Seal the terminal cap of a servo motor to its frame, IP65.
- Datum: centre of the milled seat, which is flat over 36.3 x 25.4 mm; x across, y to the rear.
- Cap: rim 35.2 x 24, walls 1.6. Stops of 4.6 mm round its screws at (±12.5, 0) hold a gap of 1.15 mm. Round each, a boss 8.2 wide runs to the side wall.
- The 7 mm lead leaves through the front wall, its underside 1.5 mm above the seat.
- Behind that wall a rubber bushing, in a room 9.8 wide, stands directly on the frame. The gasket must meet its flanks.
- Keep clear at the rear: an earth terminal 5.5 mm across at (12.5, 7.25), and wires coming up between x = ±5.3, through a window in the frame from y = 5.4 to 10.6, which a silicone plug fills flush with the seat.
- The frame may reach 104 °C.
- 50,000 a year.

Silicone is chosen because the sheet lies on the hot frame, at up to 104 °C. It is cut on a steel-rule die from 1.5 mm stock, which the stops squeeze by 23%.

The outline is 36 x 25 mm, so it shows 0.4 to 0.5 mm round the cap's rim and still lies on the flat seat. Holes of 4.9 mm clear the 4.6 mm stops, and the lands round them are as wide as the cap's bosses.

The opening has three widths. Behind the lands it is 32 mm, for the earth terminal and the wires, and between them 16.8 mm at the narrowest. In the front half it narrows to 9.8 mm, the width of the bushing's room, so gasket and bushing press against each other and leave no path between them. The strip under the front wall stays whole and passes beneath the lead. The rear strip begins at y = 10.4, so it laps the window's plug by 0.2 mm, clear of the wires; 1.4 mm of the cap's 1.6 mm wall still presses it on metal there.

CAD program (CadQuery, mm):

```python
"""Cap gasket."""

import cadquery as cq

GASKET_T = 1.5
STOP_CLEAR = 4.9
CAP_W = 35.2
CAP_L = 24
CAP_WALL = 1.6
CAP_SCREW_X = 12.5
CAP_BOSS_W = 8.2
SADDLE_GAP = 9.8

CAP_SPOTS = [(CAP_SCREW_X, 0), (-CAP_SCREW_X, 0)]  # each screw

# U-shaped lands whose round ends lie about the screws and which run out to the sides
lands = (
    cq.Workplane("XY")
    .rarray(2 * CAP_SCREW_X + 10, 1, 2, 1)
    .slot2D(10 + CAP_BOSS_W, CAP_BOSS_W)
    .extrude(GASKET_T)
)

# rubber stays on both sides of the bushing, against its flanks
flanks = (
    cq.Workplane("XY", origin=(0, -CAP_L / 2, 0))
    .rarray((CAP_W + SADDLE_GAP) / 2, 1, 2, 1)
    .rect((CAP_W - SADDLE_GAP) / 2, CAP_L)
    .extrude(GASKET_T)
)

window = (
    cq.Workplane("XY")
    .rect(CAP_W - 2 * CAP_WALL, CAP_L - 2 * CAP_WALL)
    .extrude(GASKET_T)
    .edges("|Z")
    .fillet(0.8)
    .cut(lands)
    .cut(flanks)
)

screw_holes = cq.Workplane("XY").pushPoints(CAP_SPOTS).circle(STOP_CLEAR / 2).extrude(GASKET_T)

gasket = (
    cq.Workplane("XY")
    .rect(CAP_W + 0.8, CAP_L + 1)
    .extrude(GASKET_T)
    .edges("|Z")
    .fillet(1)
    .cut(window)
    .cut(screw_holes)
)

result = gasket
```
